We need a ring to close most of the gap between a welding robot's fixed drum and the deck that turns above it, so that spatter and fingers stay out. Take the drum's top face as height zero. That face is a flat rim from 432 to 454 mm across, with six M5 threads on a 443 mm circle, the first straight ahead. The deck is 468 mm across and its underside is 9 mm up. A boss on the turning part sweeps past outside, no nearer than 237 mm from the axis, and reaches down to 3 mm. A 6 mm setting pin drops through into the drum at 221.5 mm radius, 105° anticlockwise from straight ahead, seen from above. Nothing may stand up into the running gap. Hands touch the edge. 300 a year.

The ring carries no load; it only has to be flat and fill the gap. I cut it by laser from 6 mm S235, which leaves 3 mm under the deck. Its outside is 468 mm, the same as the deck, and passes the sweeping boss with 3 mm to spare. The 428 mm bore reaches 2 mm inside the drum's rim, so the rim is fully covered.

The six screws are countersunk M5. Their countersinks take under 3 mm of the thickness and the heads finish flush, so nothing stands in the gap. The holes are drilled and countersunk in a jig. A 7 mm hole lets the 6 mm setting pin through without guiding it, because the drum and deck do that. Both outer edges are broken by 0.4 mm on the mill, since that is where a hand meets the ring.

The part in FreeCAD (millimetres):

```python
"""Drum ring."""

import math
import FreeCAD as App
import Part
from FreeCAD import Vector

BREAK = 0.4  # off open cut edges
CLEAR = {3: 3.4, 4: 4.5, 5: 5.5, 6: 6.6, 8: 9, 10: 11, 12: 13.5}
SUNK_HEAD = 2.24  # ISO 10642, times the thread


def polar(r, angle):
    return r * math.cos(math.radians(angle)), r * math.sin(math.radians(angle))


def ring(count, circle, start=0):
    return [polar(circle / 2, start + 360 * k / count) for k in range(count)]


def countersunk(x, y, d):
    """A clearance hole through the ring for a countersunk screw."""
    r, wide = CLEAR[d] / 2, SUNK_HEAD * d / 2
    sunk = wide - r
    return [
        Part.makeCylinder(r, RING_T, Vector(x, y, 0)),
        Part.makeCone(r, wide, sunk, Vector(x, y, RING_T - sunk)),
    ]


DRUM_TOP_R = 227
DRUM_WALL = 11
RING_T, RING_D, RING_BORE = 6, 468, 428
RING_BOLTS = ring(6, 2 * DRUM_TOP_R - DRUM_WALL)
J1_ZERO_AT = polar(DRUM_TOP_R - DRUM_WALL / 2, 105)  # a 6 mm pin drops through the deck into the drum when J1 is at zero

part = Part.makeCylinder(RING_D / 2, RING_T)
rims = [e for e in part.Edges if isinstance(e.Curve, Part.Circle)]
part = part.makeChamfer(BREAK, rims)
part = part.cut(Part.makeCylinder(RING_BORE / 2, RING_T))

for x, y in RING_BOLTS:
    for tool in countersunk(x, y, 5):
        part = part.cut(tool)
part = part.cut(Part.makeCylinder(7 / 2, RING_T, Vector(*J1_ZERO_AT, 0)))

result = part.removeSplitter()
Part.show(result)
```
